Design the shaft of a 200 W servo motor that turns at up to 6,000 rpm. Z counts back from the mounting flange.

The output end is 14 h6 from Z -30, with a 5 x 5 x 20 key centred at -17 and an M4 thread. A 15 mm oil seal sits at Z -2.7 to 4.3. Bearing 6202 (bore 15) lies at 7 to 18 and goes on from the front; its inner ring is 21.4 across. The rotor core, bore 17, lies at 24 to 51. The brake's magnet, bore 18, surrounds the shaft at 59 to 84. A brake hub, bore 14.5, slides on at 88.6 to 96.4 with a 3 x 3 x 10 key. Bearing 6001 (bore 12) lies at 96.5 to 104.5 and needs a shoulder of at least 14. The encoder hub has a bore of 8 that ends at 109, and an M3 screw.

The tip takes 245 N sideways and 98 N endways; torque reaches 2.2 N·m.

The side load bends the shaft most at the front bearing: 245 N x 42.5 mm = 10.4 N·m. At the relief there, 14.6 mm across, that is 34 MPa, so C45 has ample strength and sizes follow the fits.

Diameters step down both ways from a 19 mm collar, so each part slides on from its own end. The collar separates the front bearing from the rotor core. The seal track is 14.96, so the bearing passes without scoring it. It needs induction hardening against the lip, and a taper from 14 mm leads the seal on.

Behind the core a 16 mm waist clears the magnet by 1 mm all round. The brake hub's seat narrows to a shoulder of 14.1, which just meets the rear bearing's need and still lets the hub pass.

The shaft is turned from bar, its keyways are milled, and all seats are ground between centres. Reliefs 1.3 wide and 0.2 deep let the wheel run out at the shoulders. The centres are 60 degree cones, like the grinder's points, with mouths of 5 mm in front and 4 mm behind. That leaves each point a cone 0.87 mm deep to bear on before the thread begins; in 90 degree cones the points would bear only on the edge of the threads.

CAD program (build123d, mm):

```python
"""Shaft."""

import math
from functools import cache
from build123d import *

SEAL_TRACK_D = 14.96  # h9: the bearing passes without scoring it
WAVE_Z = 5.3
WAVE_H = 1.7
FRONT_BORE = 15
FRONT_W = 11
FRONT_Z = WAVE_Z + WAVE_H
REAR_BORE = 12
REAR_W = 8
REAR_Z = 96.5
SHAFT_D, SHAFT_OUT = 14, 30  # 14 h6
TAPER_Z = (-4.6, -3.2)  # leads the seal on
COLLAR_D = 19
CORE_BORE, CORE_PRESS = 17, 0.03
WAIST_D = 16
HUB_BORE, HUB_FIT = 14.5, 0.02  # the keyed hub slides on
ABUTMENT_D = 14.1  # the shoulder that the rear bearing is clamped to: a 6001 takes 14 at least
BEARING_PRESS = 0.005  # k5
STUB_D, STUB_PLAY, STUB_END = 8, 0.02, 108.5
RELIEF_W, RELIEF_DEEP = 1.3, 0.2
KEY = (5, 20, 3)  # DIN 6885 A: wide, long, depth of its keyway
KEY_Z = -17
HUB_KEY = (3, 10, 1.8)
HUB_KEY_Z = 90.4
KEY_PRESS, KEY_END = 0.02, 0.2  # P9
FRONT_THREAD, REAR_THREAD = (4, 15, 17), (3, 7.5, 9)  # size, tapped, drilled
ROTOR_Z, ROTOR_L = 24, 27
HUB_Z = 88.6
TAP_DRILL = {2: 1.6, 2.5: 2.05, 3: 2.5, 4: 3.3}
LOW = (Align.CENTER, Align.CENTER, Align.MIN)


def tan(degrees):
    return math.tan(math.radians(degrees))


def level(z, down=False):
    """The plane across the axis at z, facing the rear, or the front."""
    return Plane(origin=(0, 0, z), x_dir=(1, 0, 0), z_dir=(0, 0, -1 if down else 1))


def profile(*points):
    """A closed (radius, z) outline to revolve; a third number rounds that corner."""
    with BuildSketch(Plane.XZ) as outline:
        with BuildLine():
            Polyline(*[p[:2] for p in points], close=True)
        make_face()
        for p in points:
            if len(p) == 3:
                fillet(outline.vertices().sort_by_distance((p[0], p[1], 0))[0], p[2])
    return outline.sketch


def band(r0, r1, z0, z1):
    return profile((r0, z0), (r1, z0), (r1, z1), (r0, z1))


@cache
def tapped_hole(d, tapped, drilled):
    """A blind tapped hole, from z = 0 down."""
    core = TAP_DRILL[d] / 2
    with BuildPart() as hole:
        revolve(profile((0, 0), (d / 2, 0), (d / 2, -tapped), (core, -tapped), (core, -drilled), (0, -drilled - core * tan(20))), Axis.Z)
    return hole.part


SEATS = ((FRONT_BORE + BEARING_PRESS, FRONT_Z + FRONT_W, FRONT_Z - 1), (CORE_BORE + CORE_PRESS, ROTOR_Z, ROTOR_Z + ROTOR_L + 1),
         (HUB_BORE - HUB_FIT, HUB_Z, REAR_Z), (REAR_BORE + BEARING_PRESS, REAR_Z, REAR_Z + REAR_W - 0.3),
         (STUB_D - STUB_PLAY, REAR_Z + REAR_W - 0.3, STUB_END))
KEYWAYS = [(wide - KEY_PRESS, long + KEY_END, deep, d, z) for (wide, long, deep), d, z in ((KEY, SHAFT_D, KEY_Z), (HUB_KEY, HUB_BORE, HUB_KEY_Z))]


def shaft_ends(stock=0):
    """The shaft's (radius, z) outline from each end to the collar, with stock on what is ground."""
    front, core, hub, rear, stub = [d / 2 + stock for d, _, _ in SEATS]
    c, tip, track, collar, waist = 0.3, SHAFT_D / 2 + stock, SEAL_TRACK_D / 2 + stock, COLLAR_D / 2, WAIST_D / 2
    core_end, rear_end = SEATS[1][2], SEATS[3][2]
    output = [(tip - 0.6, -SHAFT_OUT), (tip, 0.6 - SHAFT_OUT), (tip, TAPER_Z[0]), (track, TAPER_Z[1]), (track, WAVE_Z), (front, SEATS[0][2]),
              (front, SEATS[0][1]), (collar, SEATS[0][1])]
    back = [(stub - c, STUB_END), (stub, STUB_END - c), (stub, rear_end), (rear - c, rear_end), (rear, rear_end - c), (rear, REAR_Z),
            (ABUTMENT_D / 2, REAR_Z), (hub, REAR_Z - 1), (hub, HUB_Z), (waist, HUB_Z), (waist, core_end + 1), (core, core_end), (core, ROTOR_Z), (collar, ROTOR_Z)]
    return output, back


output, back = shaft_ends()
with BuildPart() as shaft:
    revolve(profile((0, -SHAFT_OUT), *output, *back[::-1], (0, STUB_END)), Axis.Z)
    for d, shoulder, end in SEATS:
        revolve(band(d / 2 - RELIEF_DEEP, d / 2 + 0.1, shoulder, shoulder + math.copysign(RELIEF_W, end - shoulder)), Axis.Z, mode=Mode.SUBTRACT)
    for wide, long, deep, d, z in KEYWAYS:
        with BuildSketch(Plane.YZ.offset(d / 2 - deep)):
            with Locations((0, z)):
                SlotOverall(long, wide, rotation=90)
        extrude(amount=deep + 2, mode=Mode.SUBTRACT)
    with Locations(level(-SHAFT_OUT, down=True)):
        add(tapped_hole(*FRONT_THREAD), mode=Mode.SUBTRACT)
    with Locations(level(STUB_END)):
        add(tapped_hole(*REAR_THREAD), mode=Mode.SUBTRACT)
    for (d, _, _), plane in ((FRONT_THREAD, level(-SHAFT_OUT)), (REAR_THREAD, level(STUB_END, down=True))):
        with Locations(plane):
            Cone(d / 2 + 0.5, 0, (d / 2 + 0.5) / tan(30), align=LOW, mode=Mode.SUBTRACT)  # the centres, 60 degrees like the grinder's points

result = shaft.part
```
